This middle section of a small indoor servo's case carries the motor and places the gear shafts, to within 0.05 mm; 50,000 are needed a year. From the middle of the servo's base (z up, y lengthways), 42 x 20.5 mm covers meet it at z 7.5 and 28.3, with 2 mm screws at x ±7.75, y ±18.5; a 16 x 19 mm motor with a 6 mm boss hangs from z 22.9 at y 10.6, its 4.1 mm pinion reaching z 26.0; 1.99 mm pins start at z 19.8, y 1 and z 27.7, y 10.6; a 5 x 11 x 3 mm bearing starts at z 29.4, y -10.5; and a 9 x 9 x 4 mm trimmer faces the end wall at z 17.3, its front at y -17.9. Two M1.6 screws at x ±6 hold the motor; a 1 mm board, its top at z 3.6, has 1.4 mm holes for two pegs at x ±6.6, y -13.3; and the lead's grommet, with a neck 5.4 mm wide and 3.2 mm high, sits in the trimmer's end wall at z 6.4, across the lower seam. A 16.25 mm wheel turns at z 24.35 to 25.56 on the first pin, another, with a hollow 5.2 mm wide and 3 mm deep in its underside, from z 27.4 on the second, and stall, with the load on the output shaft, puts up to 182 N on the bearing.

The shaft positions decide the mould. Glass-filled nylon, PA6-GF30, is moulded with cores from both ends and one slide for the trimmer's 4.4 mm hole. One mould half forms the motor's seat, both pin sockets and the bearing's spigot, so a shift between the halves cannot move one against another.

A 1.2 mm deck separates motor and gears. The second pin stands above the motor's pinion, so a hood bridges the pinion with 0.3 mm to spare and carries the pin in a boss. The hood is open at both ends, which lets the upper half reach the motor's seat.

The bearing slides on a 4.98 mm spigot. Its 182 N acts 1.5 mm above the foot and gives 273 / 11.6 mm³ = 24 MPa. Below, a 6.6 mm pedestal has three braces to the walls, and it is scalloped so that the lower wheel can be dropped in.

CAD program (CadQuery, mm):

```python
"""Middle case."""

import math

import cadquery as cq

LENGTH = 42
WIDTH = 20.5
CORNER_R = 2.5
DRAFT = 0.6
LOWER_SEAM, UPPER_SEAM, SEAM_CHAMFER = 7.5, 28.3, 0.15
WALL = 1.2
RIM = 1.75
ROOF = 1.2
LAP, SKIRT, LAP_PLAY, LAP_LEAD = 0.9, 0.85, 0.1, 0.2  # tongues and rebates locate the parts at both seams
LOCATOR_L, LOCATOR_Y, LOCATOR_PRESS = 3, 13.5, 0.01  # six pads on the upper tongues hold the top case without play
ROOM_R, ROOT_R, POST_R, RIB, RIB_ROOT, LEAD_IN = 0.4, 0.25, 2.05, 1, 1.1, 0.3
TRIM_HOLE_D, TRIM_Z = 4.4, 17.3
SCREW_X, SCREW_Y = WIDTH / 2 - CORNER_R, LENGTH / 2 - CORNER_R
SCREW_CLEAR_D = 2.2
FINE_MESH = (0.3, 11, 53, 0.4, -0.4)  # motor to first wheel, and first pinion to second wheel
FINE_WHEEL_D = 16.25
BELL_BORE_H = 3
PIN_D = 1.99
CENTRE_PIN_L = 19.8
FAR_PIN_L = 11.8
CENTRE_PIN_TOP, FAR_PIN_TOP = 39.6, 39.5
END_PLAY, GREASE_GAP, HEAD_ROOM = 0.1, 0.05, 0.2  # under each gear lies a film of grease, and the top case leaves this room above
CASE_PRESS = 0.02
OUTPUT_Y, LAST_CENTRES = -10.5, 11.5
CENTRE_Y = OUTPUT_Y + LAST_CENTRES
FAR_Y = CENTRE_Y + FINE_MESH[0] * (FINE_MESH[1] + FINE_MESH[2]) / 2
DECK_Z, DECK_T, PAD_D, PAD_H = 22.9, 1.2, 4, 0.2
DECK_TOP = DECK_Z + DECK_T
HOOD_LEG_X, HOOD_ROOM_Z, HOOD_TOP, HOOD_BOSS_D, HOOD_GAP = 3.6, 26.3, 27.1, 3.8, 0.3  # a bridge over the motor pinion carries the far pin
FIRST_SLIDE = 0.5  # the first gear goes in beside the hood's boss, and slides this far under it
PEDESTAL_D, PEDESTAL_CORE_D, BRACE_T, BRACE_TOP = 6.6, 2.4, 3, 29  # three braces take the bearing's 182 N to the walls
SECOND_Z = 27.4
OUTPUT_Z = 29.4
LOWER_BEARING = (5, 11, 3)
SPIGOT_SLIP = 0.02
SEAT_CHAMFER = 0.2
MOTOR_D = 16
MOTOR_L = 19
MOTOR_BOSS_D = 6
MOTOR_FOOT = 0.3
MOTOR_HOLE_X = 6
MOTOR_SCREW_CLEAR_D, MOTOR_SCREW_PAD_D = 1.8, 4.4
CRADLE_DEPTH, CRADLE_TIE, CRADLE_RIB_X, CRADLE_RIB_L, CRADLE_PLAY = 10, 4, 3.5, 5, 0.1  # it guides the motor in
BOARD_TOP = DECK_Z - MOTOR_L - MOTOR_FOOT
PILLAR_X = 6.6
PILLAR_D = 2.2
PEG_D = 1.2
PEG_L = 1.4
TRIMMER_W = 9
TRIMMER_T = 4
TRIMMER_Y = -17.9
POCKET_Z, POCKET_PLAY, POCKET_LEAD, POCKET_RIB_X = 15, 0.05, 0.45, 3  # the pocket places the trimmer and takes the screwdriver's push
PARTITION_Y = TRIMMER_Y + TRIMMER_T + POCKET_PLAY + RIB_ROOT / 2
LEAD_Z = 6.4
NOTCH_W = 5.4
NOTCH_H = 2.8
CORNERS = [(x, y) for x in (-SCREW_X, SCREW_X) for y in (-SCREW_Y, SCREW_Y)]
MOTOR_SCREWS = [(-MOTOR_HOLE_X, FAR_Y), (MOTOR_HOLE_X, FAR_Y)]
PILLARS = [(-PILLAR_X, PARTITION_Y), (PILLAR_X, PARTITION_Y)]


def level(z):
    return cq.Workplane("XY", origin=(0, 0, z))


def case_outline():
    """The case in plan."""
    return cq.Sketch().rect(WIDTH, LENGTH).vertices().fillet(CORNER_R)


def room_outline(wall, inset=0):
    """The room inside the walls, less the four corner posts, drawn in by the inset."""
    post = CORNER_R + POST_R + inset
    inner_x, inner_y = WIDTH / 2 - post + 0.1, LENGTH / 2 - post + 0.1
    return (
        cq.Sketch()
        .rect(WIDTH - 2 * (wall + inset), LENGTH - 2 * (wall + inset))
        .rarray(WIDTH, LENGTH, 2, 2)
        .rect(2 * post, 2 * post, mode="s")
        .reset()
        .vertices(">X or <X or >Y or <Y")
        .fillet(ROOM_R - inset)
        .reset()
        .vertices(cq.selectors.BoxSelector((-inner_x, -inner_y, -1), (inner_x, inner_y, 1)))
        .fillet(POST_R + inset)
        .reset()
    )


def round_at(z, d, *places):
    """Circles of diameter d at height z."""
    return level(z).pushPoints(list(places)).circle(d / 2)


def ribs_at(z, w, l, *places):
    """Rectangles w by l at height z."""
    return level(z).pushPoints(list(places)).rect(w, l)


def drafted_ribs(z, w, l, amount, *places, angle=DRAFT):
    """Rectangles w by l at height z, extruded up or down, their sides leaning in by the angle."""
    if angle < 0:  # drawn from the wide end
        spread = 2 * abs(amount) * math.tan(math.radians(-angle))
        z, w, l, amount, angle = z + amount, w + spread, l + spread, -amount, -angle
    return ribs_at(z, w, l, *places).extrude(amount, taper=angle)


def tongue(z, turn, across, length, play, at=0):
    """A length of tongue on the wall that faces that way, with a lead-in on both sides."""
    inner, outer, top = across / 2 - RIM, across / 2 - SKIRT - play, z + LAP
    return (
        cq.Workplane("XZ")
        .workplane(offset=at)
        .polyline([
            (inner, z), (outer, z), (outer, top - LAP_LEAD - LAP_PLAY + play), (across / 2 - SKIRT - LAP_PLAY - LAP_LEAD, top),
            (inner + LAP_LEAD, top), (inner, top - LAP_LEAD),
        ])
        .close()
        .extrude(length / 2, both=True)
        .rotate((0, 0, 0), (0, 0, 1), turn)
    )


def tongues(z):
    """The locating tongues that stand on a seam between the corner posts."""
    short = 2 * (CORNER_R + POST_R + 2 * ROOM_R)
    sides = [(0, WIDTH, LENGTH), (90, LENGTH, WIDTH), (180, WIDTH, LENGTH), (270, LENGTH, WIDTH)]
    return [tongue(z, turn, across, along - short, LAP_PLAY) for turn, across, along in sides]


def locators():
    """The pads on the upper tongues: two on each side, one at each end."""
    places = [(turn, WIDTH, at) for turn in (0, 180) for at in (-LOCATOR_Y, LOCATOR_Y)] + [(turn, LENGTH, 0) for turn in (90, 270)]
    return [tongue(UPPER_SEAM, turn, across, LOCATOR_L, -LOCATOR_PRESS, at) for turn, across, at in places]


def rebates(z):
    """What the next part gives up for the tongues."""
    short = 2 * (CORNER_R + POST_R + ROOM_R + END_PLAY)
    along = ribs_at(z, WIDTH - 2 * SKIRT, LENGTH - short, (0, 0)).extrude(LAP + END_PLAY)
    return along.union(ribs_at(z, WIDTH - short, LENGTH - 2 * SKIRT, (0, 0)).extrude(LAP + END_PLAY))


def screw_passages():
    """The four passages through the middle case, drafted from both ends."""
    half = (UPPER_SEAM - LOWER_SEAM) / 2
    upper = round_at(LOWER_SEAM + half, SCREW_CLEAR_D, *CORNERS).extrude(half, taper=-DRAFT)
    lower = round_at(LOWER_SEAM + half, SCREW_CLEAR_D, *CORNERS).extrude(-half, taper=-DRAFT)
    return upper.union(lower)


def motor_window():
    """The room under the hood, for the motor's pinion, and the lead-in of the motor's seat."""
    window = drafted_ribs(HOOD_ROOM_Z, 2 * HOOD_LEG_X - RIB_ROOT, HOOD_BOSS_D, DECK_Z - HOOD_ROOM_Z, (0, FAR_Y), angle=-3)
    return window.union(round_at(DECK_Z, MOTOR_BOSS_D - CASE_PRESS + 2 * SEAT_CHAMFER, (0, FAR_Y)).extrude(SEAT_CHAMFER, taper=45))


def trimmer_pocket():
    """A partition, two cheeks tied to the corner posts and two ribs on the end wall, with a funnel at the mouth and stops at the floor."""
    width, depth, middle = TRIMMER_W + 2 * POCKET_PLAY, TRIMMER_T + 2 * POCKET_PLAY, TRIMMER_Y + TRIMMER_T / 2
    front, end_wall, floor = middle - depth / 2, (WALL - LENGTH) / 2 + ROOT_R, TRIM_Z + TRIMMER_W / 2
    ribs = (-POCKET_RIB_X, POCKET_RIB_X)
    down = POCKET_Z - DECK_Z
    return (
        drafted_ribs(DECK_Z, WIDTH - WALL - 2 * ROOT_R, RIB_ROOT, down, (0, PARTITION_Y))
        # the cheeks' block runs into the partition, and the ribs into the block
        .union(drafted_ribs(DECK_Z, width + 2 * RIB_ROOT, PARTITION_Y - front, down, (0, (PARTITION_Y + front) / 2)))
        .union(drafted_ribs(DECK_Z, 2 * PILLAR_X, RIB_ROOT, down, (0, front + RIB_ROOT / 2)))
        .union(drafted_ribs(DECK_Z, RIB_ROOT, middle - end_wall, down, *[(x, (middle + end_wall) / 2) for x in ribs]))
        .cut(drafted_ribs(DECK_Z, width, depth, down, (0, middle), angle=-DRAFT))
        .cut(drafted_ribs(POCKET_Z + POCKET_LEAD, width, depth, -POCKET_LEAD, (0, middle), angle=-45))
        .union(ribs_at(DECK_Z, RIB - END_PLAY, depth + RIB, *[(x, middle) for x in ribs]).extrude(floor - DECK_Z))
    )


def grommet_notch():
    return cq.Workplane("XY", origin=(0, (WALL - LENGTH) / 2, LEAD_Z)).box(NOTCH_W, 2 * WALL, NOTCH_H)


output, centre, far = (0, OUTPUT_Y), (0, CENTRE_Y), (0, FAR_Y)
hood_boss_top = SECOND_Z + BELL_BORE_H - GREASE_GAP
spigot_top = OUTPUT_Z + LOWER_BEARING[2] - HEAD_ROOM
in_wall, in_rim = (WIDTH - WALL) / 2 - ROOT_R, RIM - 2 * ROOT_R
leg_l = LENGTH / 2 - in_rim - FAR_Y + HOOD_BOSS_D / 2
legs = [(x, LENGTH / 2 - in_rim - leg_l / 2) for x in (-HOOD_LEG_X, HOOD_LEG_X)]

room_h = DECK_Z - LOWER_SEAM
room_top = room_outline(WALL, room_h * math.tan(math.radians(DRAFT)))
motor_room = (
    level(LOWER_SEAM)
    .placeSketch(room_outline(WALL), room_top.moved(cq.Location(cq.Vector(0, 0, room_h))))
    .loft(ruled=True)
    .faces(">Z")
    .edges()
    .fillet(ROOT_R)
)
gear_tray = (
    level(UPPER_SEAM)
    .placeSketch(room_outline(RIM))
    .extrude(DECK_TOP - UPPER_SEAM)
    .faces("<Z")
    .edges()
    .fillet(ROOT_R)
)

# scalloped to let the first gear in
pedestal = (
    round_at(OUTPUT_Z, PEDESTAL_D, output)
    .extrude(DECK_TOP - OUTPUT_Z, taper=-DRAFT)
    .cut(round_at(DECK_TOP, FINE_WHEEL_D + 2 * END_PLAY, (0, CENTRE_Y - FIRST_SLIDE)).extrude(OUTPUT_Z - DECK_TOP, taper=-DRAFT))
)

# open at both ends, so that the motor's seat comes from the same half of the mould as the pins' sockets
hood = (
    drafted_ribs(DECK_TOP, RIB_ROOT, leg_l, HOOD_TOP - DECK_TOP, *legs)
    .union(ribs_at(HOOD_ROOM_Z, 2 * HOOD_LEG_X, HOOD_BOSS_D, far).extrude(HOOD_TOP - HOOD_ROOM_Z))
    .cut(round_at(DECK_TOP, FINE_WHEEL_D + 2 * HOOD_GAP, centre).extrude(HOOD_TOP - DECK_TOP, taper=-DRAFT))
    .union(round_at(HOOD_ROOM_Z, HOOD_BOSS_D - END_PLAY, far).extrude(hood_boss_top - HOOD_ROOM_Z, taper=DRAFT))
)

tie_y = FAR_Y - CRADLE_TIE - RIB_ROOT / 2
cradle_ribs = [(x, (LENGTH - WALL - CRADLE_RIB_L) / 2) for x in (-CRADLE_RIB_X, CRADLE_RIB_X)]
cradle = (
    round_at(DECK_Z, MOTOR_D + 2 * (CRADLE_PLAY + RIB_ROOT), far)
    .extrude(-CRADLE_DEPTH, taper=DRAFT)
    .cut(ribs_at(DECK_Z, WIDTH, WIDTH, (0, tie_y + WIDTH / 2)).extrude(-CRADLE_DEPTH))
    .union(drafted_ribs(DECK_Z, 2 * in_wall, RIB_ROOT, -CRADLE_DEPTH, (0, tie_y)))
    .union(drafted_ribs(DECK_Z, RIB_ROOT, CRADLE_RIB_L, -CRADLE_DEPTH, *cradle_ribs))
    .union(round_at(DECK_Z, PAD_D, centre).extrude(CENTRE_PIN_TOP - CENTRE_PIN_L - RIB - DECK_Z))
    .cut(round_at(DECK_Z, MOTOR_D + 2 * CRADLE_PLAY, far).extrude(-CRADLE_DEPTH, taper=-DRAFT))
)

case = (
    level(LOWER_SEAM + SEAM_CHAMFER)
    .placeSketch(case_outline())
    .extrude(UPPER_SEAM - LOWER_SEAM - SEAM_CHAMFER, taper=DRAFT)
    .union(level(LOWER_SEAM + SEAM_CHAMFER).placeSketch(case_outline()).extrude(-SEAM_CHAMFER, taper=45))
    .cut(motor_room)
    .cut(gear_tray)
)
for piece in tongues(UPPER_SEAM) + locators():
    case = case.union(piece)
case = case.cut(rebates(LOWER_SEAM)).cut(screw_passages())

# Under the deck: the motor's cradle, the trimmer's pocket, and the board's two pillars, tied to the side walls
pegs = round_at(BOARD_TOP, PEG_D, *PILLARS).extrude(-PEG_L).faces("<Z").edges().chamfer(LEAD_IN)
over_tongue, tie_w = LOWER_SEAM + LAP + END_PLAY, in_wall - PILLAR_X
ties = [(side * (PILLAR_X + tie_w / 2), PARTITION_Y) for side in (-1, 1)]
case = (
    case.union(cradle)
    .union(trimmer_pocket())
    .union(round_at(BOARD_TOP, PILLAR_D, *PILLARS).extrude(DECK_Z - BOARD_TOP, taper=-DRAFT))
    .union(pegs)
    .union(drafted_ribs(over_tongue, tie_w, RIB, DECK_Z - over_tongue, *ties, angle=-DRAFT))
)

# On the deck: the braced pedestal with the lower bearing's spigot, the pads of the centre pin and the motor's screws, and the hood
spigot = (
    round_at(OUTPUT_Z, LOWER_BEARING[0] - SPIGOT_SLIP, output)
    .extrude(spigot_top - OUTPUT_Z)
    .faces(">Z")
    .edges()
    .chamfer(LEAD_IN)
)
case = case.union(pedestal).union(spigot)
for turn, reach in ((0, WIDTH / 2 - in_rim), (180, WIDTH / 2 - in_rim), (270, LENGTH / 2 - in_rim + OUTPUT_Y)):
    brace = (  # it tapers to a rib's thickness at the wall
        cq.Workplane("XY", origin=(0, OUTPUT_Y, DECK_TOP))
        .transformed(rotate=(0, 0, turn))
        .polyline([(PEDESTAL_CORE_D / 2, -BRACE_T / 2), (reach, -RIB / 2), (reach, RIB / 2), (PEDESTAL_CORE_D / 2, BRACE_T / 2)])
        .close()
        .extrude(BRACE_TOP - DECK_TOP, taper=DRAFT)
    )
    case = case.union(brace)
case = (
    case.cut(round_at(DECK_Z, PEDESTAL_CORE_D, output).extrude(spigot_top - ROOF - DECK_Z, taper=DRAFT))
    .union(round_at(DECK_TOP, PAD_D, centre).extrude(PAD_H))
    .union(round_at(DECK_TOP, MOTOR_SCREW_PAD_D, *MOTOR_SCREWS).extrude(PAD_H))
    .cut(round_at(DECK_Z, MOTOR_SCREW_CLEAR_D, *MOTOR_SCREWS).extrude(DECK_T + PAD_H))
    .union(hood)
    .cut(round_at(DECK_Z, MOTOR_BOSS_D - CASE_PRESS, far).extrude(DECK_T))
    .cut(motor_window())
)
for place, mouth, floor in ((centre, DECK_TOP + PAD_H, CENTRE_PIN_TOP - CENTRE_PIN_L), (far, hood_boss_top, FAR_PIN_TOP - FAR_PIN_L)):
    case = case.cut(round_at(mouth, PIN_D - CASE_PRESS, place).extrude(floor - mouth))
    case = case.cut(round_at(mouth, PIN_D - CASE_PRESS + 2 * SEAT_CHAMFER, place).extrude(-SEAT_CHAMFER, taper=45))

# Cable end: the trimmer's hole and the upper part of the grommet's notch
trim_hole = cq.Workplane("XZ").workplane(offset=LENGTH / 2).moveTo(0, TRIM_Z).circle(TRIM_HOLE_D / 2).extrude(-2 * WALL)
case = case.cut(trim_hole).cut(grommet_notch())

result = case
```
